We carry two accessory rods over a box camera on a pair of identical supports. I need the support.

Datum: the lens axis, x across, y up. The camera's flat top is at y = 52, with M4 threads 10 mm deep at x = ±29. The rods are 15 mm in diameter and run parallel to the lens at x = ±50, y = 79. They must slide for adjustment and then lock.

On one of the two supports, a small electronics box sits at y = 91, held by M4 screws at x = -2 and -16. A safety lanyard of plain steel rope is hooked to this box, 40 mm ahead of its screws. If the camera's mounting fails, the lanyard must catch about 8 kg after a drop of 0.4 m, and jerks the box upward.

Keep it light, because it rolls with the camera. It sees rain. 20 a year.

The rods stand wider than the camera's threads, so the bridge widens upward from a narrow foot to 122 mm. It is 16 mm thick along the rods, and the 15.1 mm reamed bores let them slide. An M4 set screw from above locks each rod.

Long countersunk M4 screws run from the top right through to the camera. Their heads sink in, so the top stays flat for the electronics box.

A window of 46 x 27 mm takes out the middle. It leaves a top beam 8 mm high, which also gives the box's screws 8 mm of thread. If the lanyard pulls 500 N at mid-span, the beam sees about 500 x 46 / 4 / 128 = 45 MPa in bending beside a screw hole. The box's screws stand to one side of the middle, so I count the whole 40 mm lever on the nearer end of the beam: 500 x 40 / 252 = 79 MPa in twist. Together they make √(45² + 3 x 79²) = 144 MPa, within the 240 MPa at which 6061-T6 yields.

A plain steel lanyard pulls far harder than 500 N, though. If it stops the 8 kg within 10 mm, it pulls 80 x 0.41 / 0.01 = 3280 N on average, and bending alone reaches about 295 MPa. The support does not hold that. I therefore ask the lanyard's designer for a tear-out shock absorber at the rope's far end, which opens at 400 N, stays below 500 N and has 120 mm of travel. That takes up 400 x 0.12 = 48 J, and the fall brings 80 x 0.52 = 42 J. The camera must not fly with the bare rope on this support.

The profile, window and bores are milled lying flat, which keeps both rods parallel. The upright holes are drilled in a jig. Both supports get the box's threads, so that one part serves in both places.

The model, in CadQuery:

```python
"""Rod bridge."""

import cadquery as cq

CLEAR = {2.5: 2.9, 3: 3.4, 4: 4.5, 5: 5.5, 6: 6.6}
CAMERA = (86, 104, 210)
ROD_D = 15
ROD_AT = (50, 79)
BRIDGE_T = 16
BRIDGE_TOP = 91
BRIDGE_SCREW = 29
GYRO_BOX_AT = (-9, -126)
GYRO_BOX_SCREW = 7


def both_sides(points):
    return [(side * x, y) for side in (1, -1) for x, y in points]


BRIDGE_BORES = both_sides([ROD_AT])
BRIDGE_FEET = both_sides([(BRIDGE_SCREW, 0)])
BRIDGE_LOCKS = both_sides([(ROD_AT[0], 0)])
BRIDGE_BOX_SCREWS = [(side * GYRO_BOX_SCREW - GYRO_BOX_AT[0], 0) for side in (-1, 1)]


def make_rod_bridge():
    foot, reach = CAMERA[1] / 2, ROD_AT[0] + 11
    half = [(BRIDGE_SCREW + 6, foot), (reach, ROD_AT[1] - 7), (reach, BRIDGE_TOP)]
    window = (
        cq.Workplane("XY")
        .box(2 * BRIDGE_SCREW - 12, BRIDGE_TOP - foot - 12, BRIDGE_T)
        .edges("|Z")
        .fillet(6.5)
        .translate((0, (BRIDGE_TOP + foot) / 2 - 2, 0))
    )
    part = (
        cq.Workplane("XY")
        .polyline(half + [(-x, y) for x, y in half[::-1]])
        .close()
        .extrude(BRIDGE_T / 2, both=True)
        .edges("|Z")
        .fillet(5)
        .cut(window)
    )

    # Rod bores, from the front face
    part = (
        part.copyWorkplane(cq.Workplane("XY", origin=(0, 0, BRIDGE_T / 2)))
        .pushPoints(BRIDGE_BORES)
        .cskHole(ROD_D + 0.1, ROD_D + 1, 90)
    )

    # Screw holes, from the top; x runs to the right as one faces it
    top = cq.Plane(origin=(0, BRIDGE_TOP, 0), xDir=(-1, 0, 0), normal=(0, 1, 0))
    return (
        part.copyWorkplane(cq.Workplane(top))
        .pushPoints(BRIDGE_FEET)
        .cskHole(CLEAR[4], 9.2, 90)
        .pushPoints(BRIDGE_LOCKS)
        .hole(4, 5.5)
        .pushPoints(BRIDGE_BOX_SCREWS)
        .hole(4, 8)
    )


result = make_rod_bridge()
```
